A guarded outfeed stands at the end of a tray-making machine. This part is its plain corner upright; the fourth corner, which carries a gate, is not included. Heights are from the foot.

- Horizontal members, 50 mm square, meet it on two sides at 0 to 50 mm and at the top. Another meets it at 590 to 640 mm.
- A folded steel band, 100 mm high, joins it from 650 to 750 mm.
- Small steel clips for panes and panels join its sides.
- The top must be closed by a 3 mm plate and finish at 1,740 mm, level with the frame, because a flat roof pane lies on it.
- Worst load: a label printer and its shelf, 48 kg together, hang 350 mm outside the frame.
- All joints are permanent. Painted, indoor use.
- Yearly need: 120.

The members that meet this post are 50 mm square, so a 50 x 50 mm tube gives flush faces for panels and welds. I take S235 with a 3 mm wall.

The printer and shelf make 48 x 9.81 x 0.35 = 165 N m. If a single post took all of it, the stress would be 165 N m over 8.0 cm³, or 21 MPa. A thinner wall would also be strong enough, but 3 mm is easier to weld without burning through and dents less when pallets bump it.

The cut length is 1,737 mm, which leaves 3 mm for the closing plate, so the top ends level at 1,740. There are no holes: members, band and clips are all welded on. The whole job is therefore two square saw cuts, and all three corners use the same piece.

CAD program (OpenSCAD, mm):

```openscad
// Outfeed post.

$fn = 96;

OUT_Z = [100, 1840];
OUT_TUBE = [50, 50, 3];
BAND_T = 3;
eps = 0.01;

module rounded_rectangle(w, h, r) {
    offset(r = r)
        square([w - 2 * r, h - 2 * r], center = true);
}

// A length of rectangular hollow section.
module tube(section, length) {
    w = section[0];
    h = section[1];
    wall = section[2];
    difference() {
        linear_extrude(height = length)
            rounded_rectangle(w, h, 1.5 * wall);
        translate([0, 0, -eps])
            linear_extrude(height = length + 2 * eps)
                rounded_rectangle(w - 2 * wall, h - 2 * wall, 0.5 * wall);
    }
}

tube(OUT_TUBE, OUT_Z[1] - OUT_Z[0] - BAND_T);
```
